- One of two equal plates, at the top and bottom of a short stand that lifts a camera off a robot's pedestal.
- Datum: the pan axis.
- Between the plates: a square steel tube, 80 mm outside, 3 mm wall, 16 mm tall, centred.
- On the upper plate: the camera's foot, 140 mm square and open underneath, with an O-ring in its face, 130 mm mean diameter in a 2.5 mm groove. The plate has to close the camera from below.
- Under the lower plate: the pedestal's flat top.
- Four M6 screws on a 120 mm square run through the whole stack. Sleeves 12 mm across and 16 mm long surround them between the plates.
- Camera: about 6.5 kg with its foot, shocks of 3 g.
- It shouldn't show beyond the foot.
- 100 a year.

The O-ring sets the size. Its groove reaches 132.5 mm across, so the plate is 136 mm square: the ring lands fully on it, and the edge hides 2 mm inside the foot. There is no hole in the middle, because the plate is the camera's floor.

S235 welds straight to the steel tube. At 3 mm it is thin, but it isn't bent by the screws: the sleeves carry their clamping force from plate to plate, outside the tube. The camera's weight comes down the same way.

Four 6.6 mm holes pass the M6 screws, and the corners are rounded to 8 mm. Using one drawing for top and bottom saves a part number, though the lower plate needs no sealing face.

The plate is laser cut and tumbled, then powder coated after welding. Welding may pull it out of flat, so the O-ring's track should be checked before coating.

CAD program (build123d, mm):

```python
"""Riser plate."""

from functools import cache
from build123d import *

RISER_T = 3
FOOT_SIZE = 140
FOOT_PITCH = 120
CLEAR = {2: 2.4, 3: 3.4, 4: 4.5, 5: 5.5, 6: 6.6}
CUT = Mode.SUBTRACT


@cache
def make_riser_plate():
    with BuildPart() as plate:
        with BuildSketch():
            RectangleRounded(FOOT_SIZE - 4, FOOT_SIZE - 4, 8)
            with GridLocations(FOOT_PITCH, FOOT_PITCH, 2, 2):
                Circle(CLEAR[6] / 2, mode=CUT)
        extrude(amount=RISER_T)
    return plate.part


result = make_riser_plate()
```
